Our vacuum door has to land flat on its seal, so each of its two hinges has two upright 10 mm pins. I need the link between them.

Datum: the frame pin's axis, door shut. The door pin is 47 mm to the left. Each pin runs in two flanged bushes, 12 mm outside and 11 mm long under a 1 mm flange, one from each end of the link. A 2 mm thrust washer follows each flange, and the ears outside are 60.1 mm apart.

The door's hinge leaf has a flat face 12 mm behind the pins. The door may tilt on its own pin by 1.5 degrees each way, no more, and we want to set that at assembly. The link itself must stop at 110 degrees, against a fixed face 11.5 mm behind the frame pin.

The door weighs 25 kg. Someone may push it against the stop with 60 N at its free edge, 550 mm from the frame pin. 120 links a year, for indoor use.

The link carries the door, stops its swing and limits its tilt, all in one block of C45, milled and blackened.

Its height is 54 mm: the 60.1 mm between the ears, less 3 mm of flange and washer at each end and 0.1 mm of play. Both 12 mm bores go right through and are cut in one set-up with the outline, so the bushes line up and the pins stay parallel. In an 18 mm thick link they leave 3 mm of wall.

The front corner beside the frame pin is left square. It lies 12.7 mm from the axis and meets the fixed face at 110 degrees. The rear corner is rounded about the pin, or it would strike that face early. A 60 N push gives 33 N m, 16.5 per link; at a lever of 5.4 mm that is 3 kN on the corner's edge.

The link runs 35 mm past the door pin to hold a second M6 set screw. The two stand 20 mm either side of the pin and touch the leaf at 1.5 degrees.

The model, in FreeCAD:

```python
"""Hinge link."""

import math
import FreeCAD as App
import Part
from FreeCAD import Vector

LEAD_IN = 0.5  # at the mouth of a seat
FRAME_PIN_X, DOOR_PIN_X = 277, 230
KNUCKLE, LINK_H = 18, 54
BUSH_D = 12
LEAF_W = 70
ADJUST_X = 20  # set screws either side of the door pin


half, door_pin = KNUCKLE / 2, DOOR_PIN_X - FRAME_PIN_X
left, radius = door_pin - LEAF_W / 2, 2
diagonal = math.sqrt(0.5)


def at(x, y):
    """A point of the outline, on the link's lower face."""
    return Vector(x, y, -LINK_H / 2)


outline = Part.Wire([edge.toShape() for edge in (
    Part.LineSegment(at(left + radius, -half), at(half, -half)),
    Part.LineSegment(at(half, -half), at(half, 0)),
    Part.Arc(at(half, 0), at(half * diagonal, half * diagonal), at(0, half)),
    Part.LineSegment(at(0, half), at(left + radius, half)),
    Part.Arc(
        at(left + radius, half),
        at(left + radius * (1 - diagonal), half - radius * (1 - diagonal)),
        at(left, half - radius),
    ),
    Part.LineSegment(at(left, half - radius), at(left, radius - half)),
    Part.Arc(
        at(left, radius - half),
        at(left + radius * (1 - diagonal), radius * (1 - diagonal) - half),
        at(left + radius, -half),
    ),
)])
link = Part.Face(outline).extrude(Vector(0, 0, LINK_H))

for x in (0, door_pin):
    link = link.cut(Part.makeCylinder(BUSH_D / 2, LINK_H, Vector(x, 0, -LINK_H / 2)))  # H7
    for side in (1, -1):
        link = link.cut(Part.makeCone(
            BUSH_D / 2, BUSH_D / 2 + LEAD_IN, LEAD_IN,
            Vector(x, 0, side * (LINK_H / 2 - LEAD_IN)), Vector(0, 0, side),
        ))

for x in (door_pin - ADJUST_X, door_pin + ADJUST_X):
    link = link.cut(Part.makeCylinder(3, 2 * KNUCKLE, Vector(x, -KNUCKLE, 0), Vector(0, 1, 0)))

result = link
Part.show(result)
```
